The mains switch on our mobile welding cart gets knocked against door frames, so its handle has to sit back in the cabinet wall. Design the recess that carries it.

The wall is 2 mm steel with an 88 mm square opening; take the opening's centre and the wall's outer face as datum. The switch body goes behind the recess. It has four M4 threads on a 48 mm square and takes the handle's 8 mm spindle on the centre. The handle goes in front, on a 64 mm square plate. It stands 40 mm above the face it is mounted on and sweeps a 31 mm radius. Its grip is a bar across the centre, 16 mm wide at most. It may stand out of the wall by 5 mm at most, and a gloved hand must get round it.

The recess becomes part of the welded cabinet and must keep dust out. 200 a year.

A shallow box in 1.5 mm DC01 does this: laser cut, folded up on four sides and welded to the back of the wall. At 200 a year a drawn cup would not repay its die.

The sides are 36 mm high and butt against the wall's inner face. The mounting face then lies 36.5 mm behind the outer face, and the 40 mm handle stands out by 3.5 mm. Outside, the box measures 91 mm square, so its inner faces line up with the 88 mm opening. That leaves 13 mm between the tip of the sweeping handle and the sides, too little for a gloved finger. But the hand takes the grip by its flanks, and there 36 mm are free on each side with the switch on or off.

The flanges stop short of the corners so that they fold freely. The corners stand open by 2.8 mm, nearly twice the sheet's thickness, so they are welded shut over a copper bar held inside when the box is welded in.

The floor has four 4.5 mm holes on the 48 mm square for the M4 screws, which clamp handle plate and switch through it, and a 12 mm hole for the spindle.

The model, in OpenSCAD:

```openscad
// Isolator pocket. The origin is the centre of the floor's rear face, 38 mm behind the wall's outer face; z points out of the wall.

$fn = 96;

PANEL_T = 1.5;
POCKET_W = 88;
POCKET_DEPTH = 36;
ISOLATOR_PITCH = 48;
CLEAR_M4 = 4.5;
CENTRE_D = 12;
GAP = 0.5;
eps = 0.01;

// Folds a flange up from an edge along y, with an inside radius of one thickness.
// leg is the outside height.
module fold(length, leg, t) {
    rotate([90, 0, 0])
        linear_extrude(length, center = true) {
            translate([0, 2 * t])
                intersection() {
                    difference() {
                        circle(2 * t);
                        circle(t);
                    }
                    translate([0, -2 * t]) square(2 * t);
                }
            translate([t, 2 * t]) square([t, leg - 2 * t]);
            // root of the bend, inside the sheet
            translate([-t, 0]) square(t);
        }
}

// A square sheet with a flange on every edge. gap: how far the flanges stop short of each corner.
module pan(width, leg, t, gap = GAP) {
    translate([-width / 2, -width / 2, 0]) cube([width, width, t]);
    for (a = [0:90:270])
        rotate(a)
            translate([width / 2, 0, 0])
                fold(width - 2 * gap, leg, t);
}

module drill(d, depth) {
    translate([0, 0, -eps]) cylinder(d = d, h = depth + 2 * eps);
}

difference() {
    pan(POCKET_W - 2 * PANEL_T, POCKET_DEPTH, PANEL_T);
    for (x = [-1, 1], y = [-1, 1])
        translate([x * ISOLATOR_PITCH / 2, y * ISOLATOR_PITCH / 2, 0])
            drill(CLEAR_M4, PANEL_T);
    drill(CENTRE_D, PANEL_T);
}
```
